A folding game case has a lid tray that must look like a small attaché case, inside the rim as well as outside. This part is its outer covering.

- Tray: 369 × 239 × 25 mm outside, with square upright corners, 8.5 mm walls and long edges rounded to 1 mm. Its floor's inner face is 3 mm above the underside
- A separate lining later covers the inner wall faces, but not the rim
- Screws of 2.2 mm pass through the covering. Positions are from the wall's middle, right positive seen from outside, and from the tray's underside
- Front wall: ±129 and ±149 mm, 17 mm up
- Hinge wall: −146, −131, 124 and 139 mm, 21 mm up; also −94 and 106 mm, 5.5 mm up
- Metal fittings reach 152.5 mm from the middle and must sit flat
- The rim meets another covered rim at each closing
- Needed: 5,000 a year

No bare wood may show on the outside or on the rim, so I cover the tray with one sheet of 0.5 mm PU leatherette. It is cut flat with a steel-rule die and folded round the frame.

Each side runs up the wall, over the rim and down the inside to the floor, where the lining will cover its edge. The flaps are mitred where they turn over at the corners.

A butt joint on the upright corners would show the wood as soon as it opened. The end flaps therefore carry tabs that wrap 10 mm round each corner onto the long walls. The tabs start 175 mm from the middle, well clear of the fittings at 152.5 mm. They add 0.6 mm to each long side, glue included.

The tabs stop 1.1 mm short of the tray's rim and underside, to clear the rounded edges. There the sheet leaves a 0.3 mm slit at each upright corner, which would show bare wood. A closer cut wouldn't surely hide it, as a folded edge can shift by as much. I therefore ask the frame's designer to stain a 3 mm band on both sides of each corner joint to the leatherette's colour, up the outside and across the rim, rounded edges included. The glued joints are sanded clean first, since glue keeps stain out, and the stain is dry before the frame is covered.

The screw holes are punched at 2.5 mm in the flat blank.

The model, in CadQuery:

```python
"""Lid skin, rim up and front wall towards -Y. z = 0 is its own underside, 0.5 mm below the tray's, so heights here are 0.5 mm more than from the tray."""

import cadquery as cq

LENGTH, WIDTH, HEIGHT = 370, 240, 26
HIDE = 0.5  # thickness of the leatherette
CORE, EASE = 8.5, 1  # pine wall and the radius of its edges
FLOOR = 3
SEAM = 0.3  # left between two cut edges; past the tabs it shows the frame's corners, which must be stained to match
MITRE, LAP, GLUE = 0.05, 10, 0.1  # the skin's mitres close to a hairline, and tabs lap round its corners
DECK = HIDE + FLOOR
SCREW_HOLE = 2.5
HINGE_X = 135
LEAF_HOLES = [(-11, -4.5), (4, -4.5)]  # one close under each knuckle
FEET_X = (-94, 106)
FEET_Z = 6
CATCH_X = 139
PLATE_HOLES = 20
KEEPER_Z = 17.5
SIDES = (-1, 1)
HINGE_SCREWS = [(s * HINGE_X + x, HEIGHT + z) for s in SIDES for x, z in LEAF_HOLES]
FOOT_SCREWS = [(x, FEET_Z) for x in FEET_X]
KEEPER_SCREWS = [(s * CATCH_X + k * PLATE_HOLES / 2, KEEPER_Z) for s in SIDES for k in SIDES]


def flap(length, screws=(), tabs=False):
    """One side of a skin: up the wall, over the rim and down to the floor, mitred at both ends. Tabs lap onto the next sides."""
    rim, inner, corner, flat = HEIGHT - HIDE, HIDE + CORE, length / 2 - HIDE, HEIGHT - 2 * (HIDE + EASE + GLUE)
    bend = EASE + HIDE
    side = (
        cq.Workplane("YZ")
        .moveTo(inner, 0)
        .lineTo(bend, 0)
        .tangentArcPoint((-bend, bend))
        .lineTo(0, HEIGHT - bend)
        .tangentArcPoint((bend, bend))
        .lineTo(inner + HIDE - bend, HEIGHT)
        .tangentArcPoint((bend, -bend))
        .lineTo(inner + HIDE, DECK)
        .lineTo(inner, DECK)
        .lineTo(inner, rim - EASE)
        .tangentArcPoint((-EASE, EASE))
        .lineTo(HIDE + EASE, rim)
        .tangentArcPoint((-EASE, -EASE))
        .lineTo(HIDE, HIDE + EASE)
        .tangentArcPoint((EASE, -EASE))
        .lineTo(inner, HIDE)
        .close()
        .extrude(corner - (MITRE if tabs else SEAM))
    )
    tip = length / 2 - MITRE
    mitre = (
        cq.Workplane("XY")
        .polyline([(tip + HIDE, -HIDE), (tip + HIDE, 2 * inner), (tip - 2 * inner, 2 * inner)])
        .close()
        .extrude(HEIGHT)
    )
    notch = cq.Workplane("XY", origin=(corner - MITRE, inner + HIDE / 2, HEIGHT / 2)).box(2 * inner, HIDE, flat)
    side = side.cut(mitre).cut(notch)
    if tabs:
        lap_x = length / 2 + GLUE
        tab = (
            cq.Workplane("XY", origin=(0, 0, HEIGHT / 2))
            .moveTo(corner - EASE, 0)
            .lineTo(lap_x - HIDE, 0)
            .tangentArcPoint((2 * HIDE, 2 * HIDE))
            .lineTo(lap_x + HIDE, LAP)
            .lineTo(lap_x, LAP)
            .lineTo(lap_x, 2 * HIDE)
            .tangentArcPoint((-HIDE, -HIDE))
            .lineTo(corner - EASE, HIDE)
            .close()
            .extrude(flat / 2, both=True)
        )
        side = side.union(tab)
    side = side.mirror("YZ", union=True)
    if screws:
        side = side.cut(cq.Workplane("XZ").pushPoints(screws).circle(SCREW_HOLE / 2).extrude(-HIDE))
    return side


front = flap(LENGTH, KEEPER_SCREWS).translate((0, -WIDTH / 2, 0))
back = flap(LENGTH, HINGE_SCREWS + FOOT_SCREWS).translate((0, -WIDTH / 2, 0)).rotate((0, 0, 0), (0, 0, 1), 180)
end = flap(WIDTH, tabs=True).translate((0, -LENGTH / 2, 0))

wrap = (
    cq.Workplane("XY")
    .box(
        LENGTH - 2 * (HIDE + EASE + MITRE),
        WIDTH - 2 * (HIDE + EASE + MITRE),
        HIDE,
        centered=(True, True, False),
    )
    .union(front)
    .union(back)
)
for s in SIDES:
    wrap = wrap.union(end.rotate((0, 0, 0), (0, 0, 1), 90 * s))

result = wrap
```
